- Carries hot water from the top of a heater's inner coil out towards the gun.
- Datum: the heater's axis at outlet height; x points to the outlet.
- Outer end: butts on a 21.3 mm pipe nipple whose end face is at x = 184, on the x axis.
- Inner end: runs tangentially into a helix of the same pipe, centreline radius 117 mm, anticlockwise seen from above. The helix is trimmed to wherever this pipe lands.
- On the way it passes a sleeve of outside radius 135 mm and 1.2 mm wall, through a slot 30 mm wide centred 3 degrees anticlockwise from x.
- Free height: 20 mm below the axis, 18 mm above.
- 276 bar, water up to 99 °C, burner gas outside. Both joints are welded.
- 1,000 a year.

The water has to turn from the helix to a radial exit in about 67 mm of radius. One flat bend does it, in the same steel pipe as the coil, 21.3 x 3.7 mm; its mean hoop stress at 276 bar is 66 MPa.

The bend radius is the free choice. At 50 mm, or 2.3 diameters, the pipe bends 72.6 degrees and keeps 24.7 mm straight at the outer end, for the bender's grip and a square weld. At 80 mm only 4 mm would be left straight.

The pipe lands on the helix 17.4 degrees round from the outlet. It passes the sleeve's slot with only about 0.2 mm to spare on the tighter side, so the sleeve has to be lined up with the pipe before it is welded. Lying flat, it stays 9 mm above what is below it and 7 mm under what is above.

Both ends are bevelled by 2 mm for full-penetration butt welds.

The model, in FreeCAD:

```python
"""Outlet pipe."""

import math
import FreeCAD as App
import Part
from FreeCAD import Vector

PIPE_D = 21.3
PIPE_WALL = 3.7
PIPE_BEVEL = 2
INNER_R = 117
LEAD_R = 50
OUTLET_REACH = 222
NIPPLE_L = 38
OUTLET_BEND = math.degrees(math.acos(LEAD_R / (INNER_R + LEAD_R)))

bend_x = math.sqrt(INNER_R * (INNER_R + 2 * LEAD_R))
straight = OUTLET_REACH - NIPPLE_L - bend_x


def pipe_section():
    wires = [
        Part.Wire(Part.makeCircle(r, Vector(bend_x, 0, 0), Vector(1, 0, 0)))
        for r in (PIPE_D / 2, PIPE_D / 2 - PIPE_WALL)
    ]
    return Part.makeFace(wires, "Part::FaceMakerBullseye")


lead = pipe_section().extrude(Vector(straight, 0, 0))
bend = pipe_section().revolve(
    Vector(bend_x, LEAD_R, 0), Vector(0, 0, -1), OUTLET_BEND
)

pipe = lead.fuse(bend).removeSplitter()
rims = [
    edge
    for face in pipe.Faces
    if isinstance(face.Surface, Part.Plane)
    for edge in face.OuterWire.Edges
]
result = pipe.makeChamfer(PIPE_BEVEL, rims)
Part.show(result)
```
